This part closes the back of a servo motor and carries its rear bearing, brake and resolver. Datum: the axis; z runs forward from the rear end.

- Housing: face at z 60.5, bore 85.4, M3 threads at x ±22.2, y ±40.7.
- Bearing 40 x 12 from z 28, on a wave washer 1.9 high; 130 N radial.
- Brake: 72 across, back at z 41, 5.8 N m; M3 at radius 33 (30, 150, 270 degrees), 3 mm dowel at 240.
- Dust shield between bearing and brake: 46 across, 0.5 thick, from z 40.5.
- Resolver: 36.83 across, front at z 24.1, rim 2.36 thick; clamp screws M3 at radius 23.5, same angles.
- Cover: mouth 82.5, gasket at z 36.5, M3 at radius 36 on the diagonals.
- Lead clamp: seat at y 26, M3 at x ±13.5, z 26.
- Earth screw: M3 at radius 31, -25 degrees.
- Wires pass at radius 38 (0 ±9, 180 degrees) and 28 (0 degrees); leads leave rearward at y 48.5.

Housing at 100 C, IP54. 8,000 a year.

So many seats on one axis, plus ways for wires, call for a casting that is then turned. At 8,000 a year I die-cast it in A380 with slides for the outside.

The spigot is 85.36 mm, 0.04 under the housing's bore, and has an O-ring groove. A nest of 72.04 mm, 1.5 deep, centres the brake, and the dowel clocks it. Above the nest the room opens to 77 mm.

The bearing's seat has a groove for an O-ring, because warm aluminium loosens its grip on the steel ring and the ring would creep. A 2 mm lip parts the wave washer from the resolver. The resolver's rim stands 0.2 mm proud of the boss, so its clamps bear on the rim.

The wire ways are cored, 4.4 mm wide at the brake room's floor. A hood with 2 mm walls turns the leads rearward. The cover's 82 mm register stays as cast, since the cover sits round it with play.

The model, in build123d:

```python
"""Rear bracket."""

import functools
import math
from build123d import *

BRACKET_Z = 36.5
HOUSING_Z = 60.5
HALF = 45
BODY_R = 44.75
PAD_HALF = 26.5
BLEND = 1.2
DRAFT = 2
LEAN = math.tan(math.radians(DRAFT))
LEAD_IN = 0.5
SHUT_OFF = 4  # lean of the faces on which the halves of a die or mould shut on each other
SHUT_LEAN = math.tan(math.radians(SHUT_OFF))
SPIGOT_D, SPIGOT_H = 85.4, 5.5
TIE_AT = [(x, y) for x in (22.2, -22.2) for y in (40.7, -40.7)]
TIE_HEAD_Z = 44.5
TIE_COUNTERBORE = 6
CLEAR = 3.4
FIT = 0.04  # play of a spigot, off its diameter
CORD_GROOVE_W = 2
CORD_GROOVE_DEEP = 1.15
BRACKET_CORD_Z = 63
CREEP_CORD_Z = 34  # this O-ring keeps the floating rear bearing from creeping in its warm seat
REAR, REAR_Z = (17, 40, 12, 24.4), 28
WAVE_H = 1.9
SENSOR_ANGLE = 180
YOKE_Z = 41
BRAKE_D = 72
BRAKE_LEAD_R = 28
BRAKE_LEAD_HOLE = 4
POST_R = 33
YOKE_SCREW_ANGLE = 30
DOWEL_ANGLE = 240
DOWEL_D = 3
DOWEL_SEAT = DOWEL_D - 0.02
SHIELD_D = 46
SHIELD_T = 0.5
RESOLVER_D = 36.83
RESOLVER_RIM = 2.36
RESOLVER_TOP = 24.1
RIM_PROUD = 0.2  # of the boss, so that the clamps bear on the rim
TAIL_BOSS_R, TAIL_BOSS_Z, LUG_R, LIP_D = 24.5, RESOLVER_TOP - RESOLVER_RIM + RIM_PROUD, 4, 33
CLAMP_R = 23.5
CLAMP_ANGLE = 30
CLAMP_THREAD = 6
NARROW_HALF, WIDE_HALF, BRACKET_EAR_T = 18, 35, 2.5
NOTCH_X, NOTCH_Z = 36.3, 41
OUTLET_HALF, OUTLET_Y, OUTLET_Z, OUTLET_SLOPE = 13, 54, 43, 25
OUTLET_WALL = 2
CHANNEL_Y, RAMP = 33, 36
WAY_R, WAY_W, WAYS = 37.5, 4.4, ((0, 9.5), (SENSOR_ANGLE, 3))  # wire ways past the brake: middle and half angle
ROOM_R, FLOOR_Z = 38.5, 42.5
HAUNCH_R = 37.7  # the foot of the room's wall beside the window of the wires' way
REGISTER_D, REGISTER_Z = 82, 34.5
CORE_OUT_AT, CORE_OUT, CORE_OUT_Z = (30, 37.5), (11, 5.5), 55
EARTH_R, EARTH_ANGLE, EARTH_PAD_R, EARTH_Z = 31, -25, 4.5, 33.7  # a milled pad, masked against the paint
ANVIL_Y, ANVIL_HALF, ANVIL_Z = 26, 16.5, 22.3
ANVIL_CORE_AT, ANVIL_CORE_R, ANVIL_CORE_Z = (12.2, 22.6), 1.9, 29  # cores in its roots
GRIP_Z = 26
GRIP_SCREW_X = 13.5
GRIP_THREAD = 7
COVER_SCREW_R = 36
ON_BASE = (Align.CENTER, Align.CENTER, Align.MIN)


def polar(radius, angle):
    return radius * math.cos(math.radians(angle)), radius * math.sin(math.radians(angle))


def circle_of(radius, count, start):
    return [polar(radius, start + 360 * k / count) for k in range(count)]


COVER_AT = circle_of(COVER_SCREW_R, 4, 45)
YOKE_AT = circle_of(POST_R, 3, YOKE_SCREW_ANGLE)
CLAMP_AT = circle_of(CLAMP_R, 3, CLAMP_ANGLE)
EARTH_AT = polar(EARTH_R, EARTH_ANGLE)
DOWEL_AT = polar(POST_R, DOWEL_ANGLE)
BRAKE_LEAD_AT = (BRAKE_LEAD_R, 0)
GRIP_AT = [(x, GRIP_Z) for x in (GRIP_SCREW_X, -GRIP_SCREW_X)]  # x and z


def level(z):
    return Plane.XY.offset(z)


def half_section(*points):
    """A closed outline of (radius, z), to be revolved about z."""
    with BuildSketch(Plane.XZ) as section:
        Polygon(*points, align=None)
    return section.sketch


def frustum(r0, z0, r1, z1):
    return half_section((0, z0), (r0, z0), (r1, z1), (0, z1))


def cones(places, r0, z0, r1, z1):
    """Drafted bosses or cores that stand at the given (x, y)."""
    with BuildPart() as bosses:
        with Locations(*[(x, y, z0) for x, y in places]):
            Cone(r0, r1, z1 - z0, align=ON_BASE)
    return bosses.part


def tapped(places, d, z, depth, way):
    """Blind tapped holes from the face at z, upward (way 1) or downward (-1): thread, run-out and drill point."""
    core = {3: 2.5, 4: 3.3, 6: 5}[d] / 2
    drilled = depth + 3 * (d - 2 * core)
    with BuildPart() as hole:
        revolve(half_section((0, 0), (d / 2, 0), (d / 2, way * depth), (core, way * depth), (core, way * drilled), (0, way * (drilled + 0.6 * core))), Axis.Z)
    return [Pos(x, y, z) * hole.part for x, y in places]


def pad(half, reach, angle):
    """A flat pad that faces the given way, its flanks drafted for the die's slide."""
    root = half + reach * LEAN
    with BuildSketch() as face:
        Polygon((0, -root), (reach, -half), (reach, half), (0, root), align=None, rotation=angle)
    return face.sketch


def outer_corners(sketch, beyond):
    return [v for v in sketch.vertices() if math.hypot(v.X, v.Y) > beyond]


@functools.cache
def bracket_outline(side_half=NARROW_HALF, outlet=True):
    with BuildSketch() as outline:
        Circle(BODY_R)
        for half, angle in ((side_half, 0), (WIDE_HALF, 90), (side_half, 180), (PAD_HALF, 270)):
            add(pad(half, HALF, angle))
        if outlet:
            add(pad(OUTLET_HALF, OUTLET_Y, 90))
        roots = [v for arc in outline.edges().filter_by(GeomType.CIRCLE) if arc.length > 2 * BLEND for v in arc.vertices()]
        fillet([*roots, *(v for v in outer_corners(outline, BODY_R + 1) if abs(v.X) > OUTLET_HALF + 1 or v.Y > HALF + 1)], BLEND)
    return outline.sketch


def outlet_roof(drop=0):
    return Plane((0, OUTLET_Y, OUTLET_Z - drop), z_dir=(0, math.sin(math.radians(OUTLET_SLOPE)), math.cos(math.radians(OUTLET_SLOPE))))


@functools.cache
def bracket_skin(back=BRACKET_Z, front=HOUSING_Z):
    ear_z = HOUSING_Z - BRACKET_EAR_T
    with BuildPart() as outlet:
        with BuildSketch(level(back)) as plan:
            add(pad(OUTLET_HALF, OUTLET_Y, 90))
            fillet(plan.vertices().group_by(Axis.Y)[-1], BLEND)
            Rectangle(2 * HALF, 2 * (HALF - 1), mode=Mode.SUBTRACT)
        extrude(amount=front - back)
        split(bisect_by=outlet_roof(), keep=Keep.BOTTOM)
    with BuildPart() as notch:
        with BuildSketch(Plane.YZ.offset(NOTCH_X)):
            inner = NARROW_HALF + (HALF - NOTCH_X) * LEAN
            Polygon((inner, NOTCH_Z), (WIDE_HALF - 6, NOTCH_Z), (WIDE_HALF - 6, ear_z), (inner, ear_z), align=None)
        extrude(amount=HALF - NOTCH_X + 1, taper=-DRAFT)
        fillet(notch.edges().sort_by_distance((NOTCH_X, inner, NOTCH_Z))[:3], BLEND)
        split(bisect_by=Plane.XZ.offset(-PAD_HALF - 1), keep=Keep.TOP)
        mirror(about=Plane.XZ)
        mirror(about=Plane.YZ)
    with BuildPart() as skin:
        with BuildSketch(level(back)):
            add(bracket_outline(outlet=False))
        extrude(amount=ear_z - back)
        with BuildSketch(level(ear_z)):
            add(bracket_outline(PAD_HALF, False))
        extrude(amount=front - ear_z)
        add(notch.part, mode=Mode.SUBTRACT)
        add(outlet.part)
    return skin.part


@functools.cache
def bracket_boss(stock=0):
    """The rear bearing's boss, with three lugs for the resolver's clamps and the anvil of the lead clamp; beside it the earth's pad."""
    back, root = TAIL_BOSS_Z - stock, REGISTER_Z + 1
    with BuildPart() as boss:
        with BuildSketch(level(ANVIL_Z)):
            Rectangle(2 * ANVIL_HALF, ANVIL_Y + stock / 2, align=(Align.CENTER, Align.MIN))
        extrude(amount=root - ANVIL_Z, taper=-1)
        if not stock:
            split(bisect_by=Plane.XZ.offset(-ANVIL_Y), keep=Keep.TOP)
        revolve(frustum(TAIL_BOSS_R, back, TAIL_BOSS_R + 0.5, root), Axis.Z)
        add(cones(CLAMP_AT, LUG_R, back, LUG_R + 0.5, root))
        add(cones([EARTH_AT], EARTH_PAD_R, EARTH_Z - stock, EARTH_PAD_R + 0.1, root))
    return boss.part


@functools.cache
def bracket_ways():
    """The cored way for the wires, up a ramp from the anvil and under the outlet's roof, and two cores in the heavy corners."""
    half, start, front = OUTLET_HALF - OUTLET_WALL, REGISTER_Z - 1, OUTLET_Y - OUTLET_WALL
    ramp = Plane((0, ANVIL_Y + 0.7, REGISTER_Z), z_dir=(0, *polar(1, RAMP + 90)))
    with BuildPart() as under_floor:
        with Locations((0, CHANNEL_Y, start)):
            Box(2 * OUTLET_HALF, CHANNEL_Y, FLOOR_Z, align=(Align.CENTER, Align.MAX, Align.MIN))
        split(bisect_by=ramp, keep=Keep.TOP)
    with BuildPart() as ways:
        with BuildSketch(level(start)) as plan:
            with Locations((0, front)):
                Rectangle(2 * half, front - ANVIL_Y - 0.6, align=(Align.CENTER, Align.MAX))
            fillet(plan.vertices().group_by(Axis.Y)[-1], 2)
        extrude(amount=OUTLET_Z + 4 - start, taper=DRAFT)
        split(bisect_by=outlet_roof(OUTLET_WALL + 0.2), keep=Keep.BOTTOM)
        add(under_floor.part, mode=Mode.SUBTRACT)
        with BuildSketch(level(start)):
            with Locations(CORE_OUT_AT, (-CORE_OUT_AT[0], CORE_OUT_AT[1])):
                SlotOverall(*CORE_OUT, rotation=90)
        extrude(amount=CORE_OUT_Z - start, taper=DRAFT)
    return ways.part


def wire_ways(end):
    """The cored ways of the phases and the sensor's wires, from the floor of the brake's room to the level end."""
    with BuildPart() as ways:
        with BuildSketch(level(FLOOR_Z)):
            for middle, half in WAYS:
                SlotArc(Edge.make_circle(WAY_R, start_angle=-half, end_angle=half), WAY_W, rotation=middle)
        extrude(amount=abs(end - FLOOR_Z), dir=(0, 0, end - FLOOR_Z), taper=-1.5)
    return ways.part


def anvil_cores():
    return cones([ANVIL_CORE_AT, (-ANVIL_CORE_AT[0], ANVIL_CORE_AT[1])], ANVIL_CORE_R - 0.3, ANVIL_CORE_Z, ANVIL_CORE_R, FLOOR_Z)


def window_haunch():
    """Where the wires' way opens into the brake's room the wall leans more, so that the window's edge is a good shut-off."""
    rise = (ROOM_R - HAUNCH_R) / SHUT_LEAN
    with BuildPart() as haunch:
        revolve(half_section((HAUNCH_R, FLOOR_Z), (ROOM_R, FLOOR_Z), (ROOM_R, FLOOR_Z + rise)), Axis.Z)
        with BuildSketch(level(FLOOR_Z)):
            Rectangle(2 * OUTLET_HALF, HALF, align=(Align.CENTER, Align.MIN))
        extrude(amount=rise, taper=SHUT_OFF, mode=Mode.INTERSECT)
    return haunch.part


spigot, top, seat = (SPIGOT_D - FIT) / 2, HOUSING_Z + SPIGOT_H, REAR[1] / 2
groove, g0, g1 = SPIGOT_D / 2 - CORD_GROOVE_DEEP, BRACKET_CORD_Z - CORD_GROOVE_W / 2, BRACKET_CORD_Z + CORD_GROOVE_W / 2
nest, shield, resolver = (BRAKE_D + FIT) / 2, SHIELD_D / 2 + 0.1, (RESOLVER_D + FIT) / 2
creep, c0, c1 = seat + CORD_GROOVE_DEEP, CREEP_CORD_Z - CORD_GROOVE_W / 2, CREEP_CORD_Z + CORD_GROOVE_W / 2
with BuildPart() as bracket:
    add(bracket_skin())
    add(bracket_boss())
    revolve(frustum(REGISTER_D / 2, REGISTER_Z, REGISTER_D / 2, BRACKET_Z), Axis.Z)
    revolve(half_section((0, HOUSING_Z), (spigot, HOUSING_Z), (spigot, g0), (groove, g0), (groove, g1), (spigot, g1), (spigot, top - LEAD_IN), (spigot - LEAD_IN, top), (0, top)), Axis.Z)
    revolve(half_section(
        (0, TAIL_BOSS_Z), (resolver + 0.3, TAIL_BOSS_Z), (resolver, TAIL_BOSS_Z + 0.3), (resolver, RESOLVER_TOP), (LIP_D / 2, RESOLVER_TOP), (LIP_D / 2, REAR_Z - WAVE_H),
        (seat, REAR_Z - WAVE_H), (seat, c0), (creep, c0), (creep, c1), (seat, c1), (seat, YOKE_Z - SHIELD_T - 0.3), (seat + 0.3, YOKE_Z - SHIELD_T),
        (shield, YOKE_Z - SHIELD_T), (shield + 0.3, YOKE_Z), (nest, YOKE_Z), (nest, FLOOR_Z - 0.3), (nest + 0.3, FLOOR_Z),
        (ROOM_R - 0.5, FLOOR_Z), (ROOM_R, top - 1), (ROOM_R + 1, top), (0, top)), Axis.Z, mode=Mode.SUBTRACT)
    add(window_haunch())
    add([bracket_ways(), wire_ways(top + 1), wire_ways(REGISTER_Z - 1), anvil_cores()], mode=Mode.SUBTRACT)
    with Locations(*[Location((x, y, BRACKET_Z), (180, 0, 0)) for x, y in TIE_AT]):
        CounterBoreHole(CLEAR / 2, TIE_COUNTERBORE / 2, TIE_HEAD_Z - BRACKET_Z, HOUSING_Z - BRACKET_Z)
    with BuildSketch(level(EARTH_Z)):
        for places, d in ((YOKE_AT, CLEAR), ([*COVER_AT, EARTH_AT], 3), ([DOWEL_AT], DOWEL_SEAT), ([BRAKE_LEAD_AT], BRAKE_LEAD_HOLE + 0.5)):
            with Locations(*places):
                Circle(d / 2)
    extrude(amount=FLOOR_Z - EARTH_Z, mode=Mode.SUBTRACT)
    add(tapped(CLAMP_AT, 3, TAIL_BOSS_Z, CLAMP_THREAD, 1), mode=Mode.SUBTRACT)
    with Locations(Plane.XZ.offset(-ANVIL_Y)):
        add(tapped(GRIP_AT, 3, 0, GRIP_THREAD, 1), mode=Mode.SUBTRACT)

result = bracket.part
```
